Between two horizontal frame plates of a drone, 34 mm apart and 2.5 mm thick, lies an electronics bay whose open side needs a cover against grass and fingers. Each plate has two slots for it, 12.2 mm long with round ends and 2.2 mm wide, centred 26 mm before and behind the cover's middle, and a spacer's edge stands 44 mm behind that middle. The cover carries no frame load, flies in dry weather, must not short a loose wire, and is fitted before the upper plate goes on; 3,000 a year.

With no frame load, the cover only has to stay in place and insulate, so 2 mm ABS sheet is enough. It is flat, and at 3,000 a year a steel-rule die stamps it in one stroke; a mould would add nothing.

The body is 84 × 33.6 mm, which leaves 0.2 mm to each plate. At the gap's full 34 mm, a blank cut 0.2 mm too high would hold the upper plate off its spacers; at 33.6 mm, such a blank still has 0.2 mm to spare. The body's half length of 42 mm leaves 2 mm to the spacer. Two tabs on each long edge, 10 mm wide, fill the straight part of the slots, and the sheet has 0.2 mm of play across them. The tabs are 2.2 mm long and their ends lie 38 mm apart, so with the cover midway they end 0.5 mm inside the plates' outer faces. Resting on the lower plate, the cover still has 1.8 mm of tab in the upper one. Closing the upper plate traps the cover without screws or glue. The outline is the same turned end for end or upside down, so it can't be fitted wrongly.

The model, in FreeCAD:

```python
"""Side cover."""

import math

import FreeCAD as App
import Part
from FreeCAD import Vector

PLATE_T = 2
TAB_L = 10
ROOT_H = 34
COVER_L = 84
COVER_TABS = (-26, 26)
COVER_PLAY = 0.2  # between the body and each centre plate


def outline(corners):
    """A face through corners (x, y, radius)."""
    points = [Vector(x, y, 0) for x, y, r in corners]
    bends = []
    for i, (x, y, r) in enumerate(corners):
        p = points[i]
        back = (points[i - 1] - p).normalize()
        ahead = (points[(i + 1) % len(points)] - p).normalize()
        # the corners are all square, so each arc starts and ends r from its corner
        middle = p + (back + ahead) * (r * (1 - math.sqrt(0.5)))
        bends.append((p + back * r, middle, p + ahead * r, r))

    edges = []
    for i, (start, middle, end, r) in enumerate(bends):
        edges.append(Part.LineSegment(bends[i - 1][2], start).toShape())
        if r:
            edges.append(Part.Arc(start, middle, end).toShape())
    return Part.Face(Part.Wire(edges))


def cover_corners():
    """A side cover's outline, with two tabs into each centre plate."""
    foot, tip = COVER_PLAY - ROOT_H / 2, -ROOT_H / 2 - PLATE_T
    edge = [(-COVER_L / 2, foot, 1)]
    for x in COVER_TABS:
        edge += [(x + s * TAB_L / 2, y, r) for s, y, r in ((-1, foot, 0), (-1, tip, PLATE_T / 4), (1, tip, PLATE_T / 4), (1, foot, 0))]
    edge.append((COVER_L / 2, foot, 1))
    return edge + [(-x, -y, r) for x, y, r in edge]


cover = outline(cover_corners()).extrude(Vector(0, 0, PLATE_T))

result = cover
Part.show(result)
```
